Two of these plates hold a protein gel between them while it is cast and run.

- Each is 180 mm wide and 160 mm high, to suit existing casting equipment. Two plates with a spacer of 0.75 to 1.5 mm make a stack of 6.75 to 7.5 mm.
- Clamps grip the upright sides. The inside corner of each groove where the glass seats has a 1 mm radius, and the plate's edge must seat fully.
- A soft gasket seals on the top edge, on a strip that can be as narrow as 1.25 mm across the plate's thickness. Either 180 mm edge may be on top.
- Each clamp presses with about 2,000 N, spread along the side.
- The gel must be visible, and must release cleanly.
- Buffer at 4 to 45 °C; hand washing. 3,000 a year.

Float glass, ordinary soda-lime, is flat and clear as it comes and is not attacked by buffer or detergent. The stack height makes the thickness 3 mm, a stock sheet. Plates are scored, broken and ground to 180 x 160 mm.

The edges need two different arrises. Along the upright sides it is 1 mm, which clears the 1 mm corner radius in the clamp's groove, so the edge seats against the back and not on the curve. It also takes the sharpness off the sides for handling.

The four corners are dubbed by 1 mm. The arrises alone would leave a square edge through the thickness where a side meets a 180 mm edge, and it could cut a hand in washing. The gasket's sealing crest ends more than 10 mm short of the dubbed corners, so the seal loses nothing.

The 180 mm edges get only 0.2 mm. The gasket may have just 1.25 mm of glass to seal on, and a 0.2 mm arris leaves 1.05 mm flat. A 1 mm arris there would leave 0.25 mm. These edges must be ground free of chips, because a chip makes a leak path. Top and bottom are alike, so the plate can be used either way up.

The part in CadQuery (millimetres):

```python
"""Glass plate."""

import cadquery as cq

GLASS_W, GLASS_H, GLASS_T = 180, 160, 3
SIDE_ARRIS, SEAL_ARRIS = 1, 0.2  # the side arris clears the fillet in the clamp's groove
CORNER_DUB = 1  # takes off the square edge that the arrises leave at each corner

result = (
    cq.Workplane("XY")
    .box(GLASS_W, GLASS_H, GLASS_T, centered=(True, True, False))
    .edges("|Y")
    .chamfer(SIDE_ARRIS)
    .edges("|X")
    .chamfer(SEAL_ARRIS)
    .intersect(cq.Workplane("XY").box(GLASS_W, GLASS_H, 3 * GLASS_T).edges("|Z").chamfer(CORNER_DUB))
)
```
